The camera head of a research car stands between two upright cheeks. A part is needed that ties the cheeks together and holds the head. Datum: x forward from the middle between the axles, y from the centre line, z from the floor.

- The cheeks' inner faces are at y ±78.5. Each has M3 clearance holes at x 30, z 117 and z 141.5, reached from outside only.
- The tray's upper face is at z 82.
- The head's back wall has its front face at x 37.5 and M3 holes at y ±35, z 153. Its sides fold forward from y ±51, above z 147.3.
- A laser scanner stands in front: its back is at x 39.5, within y ±27, up to z 144.5. Its lead, with a plug, must pass to the rear near y 39, z 102.
- The head weighs 0.2 kg with its centre at z 180. A wall knock slows it at 53 m/s².

Only 2 mm lies between the head's wall and the scanner, so the part is a flat sheet there, 1.52 mm thick. It fills x 37.5 to 39 and leaves 0.5 mm to the scanner. Aluminium 5052 takes the tight bends.

At each side a flange turns back along the cheek, 37 mm high. The screws come from outside and nobody can hold a nut behind, so the flange has 4.2 mm holes for pressed-in nuts.

The full width ends at z 147, just under the head. From there a tongue 90 mm wide runs up to z 159 between the head's folded sides and takes its two screws.

In a knock the head pushes with 10.6 N, 33 mm above the shoulders: 0.35 N m. The tongue has 35 mm³, so it sees 10 MPa even if it holds the head alone.

The scanner's lead passes through one of six 19 mm holes; the other five carry nothing.

The model, in CadQuery:

```python
"""Mast plate."""

import math
import cadquery as cq

M3_CLEAR = 3.4
CLINCH_HOLE = 4.2
SHEET = 1.52
BEND_R = 1.52
SETBACK = SHEET + BEND_R  # from the outside of a square bend to its flat
BRACE_Z = 62
BRACE_T = 2
BRACE_POST_H = 15
DECK_Z = BRACE_Z + BRACE_T + BRACE_POST_H
DECK_TOP = DECK_Z + SHEET
TRAY_TOP = DECK_TOP + SHEET
WALL_Y = 80
MAST_X = 39
MAST_HOLE_D = 19
MAST_HOLES = [(39, 102), (62, 99), (61, 131)]
MAST_TOP, MAST_TONGUE, MAST_SCREWS = 147, (45, 159), [(30, 117), (30, 141.5)]
HOUSING_SCREW = (35, 153)

edge, low = WALL_Y - SHEET - SETBACK, 110
half, top = MAST_TONGUE

# Half of the face, with its holes
face = (
    cq.Workplane("YZ", origin=(MAST_X - SHEET, 0, 0))
    .polyline([(0, TRAY_TOP), (edge, TRAY_TOP), (edge, MAST_TOP), (half, MAST_TOP), (half, top), (0, top)])
    .close()
    .pushPoints(MAST_HOLES)
    .circle(MAST_HOLE_D / 2)
    .pushPoints([HOUSING_SCREW])
    .circle(M3_CLEAR / 2)
    .extrude(SHEET)
)
for y, z, radius in [(edge, TRAY_TOP, 1), (half, MAST_TOP, 2), (half, top, 4)]:
    corner = cq.selectors.NearestToPointSelector((MAST_X - SHEET / 2, y, z))
    face = face.edges(corner).fillet(radius)

# The bend and the side flange, drawn in section
bend_x = MAST_X - SETBACK
end_x = bend_x - 12
outer, inner = SETBACK * math.sqrt(0.5), BEND_R * math.sqrt(0.5)
flange = (
    cq.Workplane("XY", origin=(0, 0, low))
    .moveTo(end_x, edge + SETBACK)
    .lineTo(bend_x, edge + SETBACK)
    .threePointArc((bend_x + outer, edge + outer), (MAST_X, edge))
    .lineTo(MAST_X - SHEET, edge)
    .threePointArc((bend_x + inner, edge + inner), (bend_x, edge + BEND_R))
    .lineTo(end_x, edge + BEND_R)
    .close()
    .extrude(MAST_TOP - low)
    .faces("<X")
    .edges("|Y")
    .fillet(2)
)
screws = cq.Workplane("XZ").pushPoints(MAST_SCREWS).circle(CLINCH_HOLE / 2).extrude(-WALL_Y)

mast = face.union(flange.cut(screws)).mirror("XZ", union=True)

result = mast
```
